An indoor delivery robot needs a fixed soft edge round its rear half, to spare walls, furniture and ankles when it backs or turns; 1,000 are needed a year. It goes on a 4 mm steel base plate whose top is 44 mm above the floor and whose edge lies 262.5 mm behind the robot's centre and 237.5 mm to each side, with 95.5 mm corners and slightly crowned sides, and it begins 70 mm ahead of the centre, where a separate front bumper ends 7 mm away and can move 6 mm towards it. The painted body starts 51.5 mm above the floor, 18.6 to 21.6 mm outside a line that runs 27.5 mm inside the plate's edge, and the bumper may stand out 15 mm past the plate but must stay 25 mm clear of the floor.

The edge has to give way in a knock and hide the steel, with no moving parts. EPDM is soft and stands up to floor cleaners, and compression moulding makes the whole U-shaped strip in one piece.

The section is a hook. An inner leg 4.2 mm wide stands on the plate and is bonded there; along about a metre of edge that gives some 42 cm² of bond. From the leg the rubber passes over the plate's edge and hangs down outside it to 30 mm above the floor, so it covers the steel from the side. Its nose stands 7.5 mm past the plate, and about 1.6 mm of air behind it lets it flex before it meets the steel.

The top lies at 50 mm, 1.5 mm under the painted body, so a knock doesn't rub the paint. The ends are cut square, which leaves 1 mm when the front bumper is fully pushed in.

CAD program (build123d, mm):

```python
"""Rear bumper."""

import math
from build123d import *

HALF_W, HALF_D = 210, 235
CORNER_R, SIDE_R = 68, 2500
CORNER_Y = HALF_D - CORNER_R
SIDE_TURN = math.asin(CORNER_Y / (SIDE_R - CORNER_R))  # where a side runs into its corner
CORNER_X = HALF_W - SIDE_R + (SIDE_R - CORNER_R) * math.cos(SIDE_TURN)
BASE_Z, BASE_T = 40, 4
BASE_TOP = BASE_Z + BASE_T
BUMPER_SEAM = -70
BUMPER_OUTSIDE = [(20.3, 50), (28, 50), (31, 48.8), (33.5, 46), (35, 41), (34.7, 37), (33.3, 33), (31, 30)]
VISOR = 16


def outline(offset, z=0.0, lift=0.0):
    """The robot's plan, a line 27.5 mm inside the plate's edge, grown by offset, at height z. Lift would raise its front; this part leaves it at 0."""
    r, rise = CORNER_R + offset, lift * VISOR

    def corner(sx, sy, share):
        turn = SIDE_TURN + share * (math.pi / 2 - SIDE_TURN)
        return Vector(sx * (CORNER_X + r * math.cos(turn)), sy * (CORNER_Y + r * math.sin(turn)), z + (sy < 0) * rise * share**2 * (3 - 2 * share))

    def bend(sx, sy, shares):
        points = [corner(sx, sy, s) for s in shares]
        if sy > 0 or not rise:
            return Edge.make_three_point_arc(points[0], points[len(points) // 2], points[-1])
        ways = [(corner(sx, sy, s + 1e-6) - corner(sx, sy, s - 1e-6)) * (shares[-1] - shares[0]) for s in (shares[0], shares[-1])]
        return Edge.make_spline(points, [w.normalized() for w in ways])

    shares, edges = [k / 12 for k in range(13)], []
    for s in (1, -1):
        edges.append(Edge.make_three_point_arc(corner(s, -s, 0), (s * (HALF_W + offset), 0, z), corner(s, s, 0)))
        edges += [bend(s, s, shares), Edge.make_line(corner(s, s, 1), corner(-s, s, 1)), bend(-s, s, shares[::-1])]
    return Wire(edges)


def ring(profile):
    """A closed section carried all round the plan."""
    wires = [outline(*row) for row in profile]
    faces = [face for a, b in zip(wires, wires[1:] + wires[:1]) for face in Shell.make_loft([a, b], ruled=True).faces()]
    return Solid(Shell(faces)).fix()


seat = BASE_TOP
start = BUMPER_SEAM
end = 300

section = ring([(20, seat), *BUMPER_OUTSIDE, (29.3, 30), (29, 44.5), (27.5, 46.5), (24.5, 46.5), (24.2, seat)])
with BuildPart() as nose:
    add(section)
    with Locations((0, (start + end) / 2, BASE_Z)):
        Box(600, end - start, 60, mode=Mode.INTERSECT)

result = nose.part
```
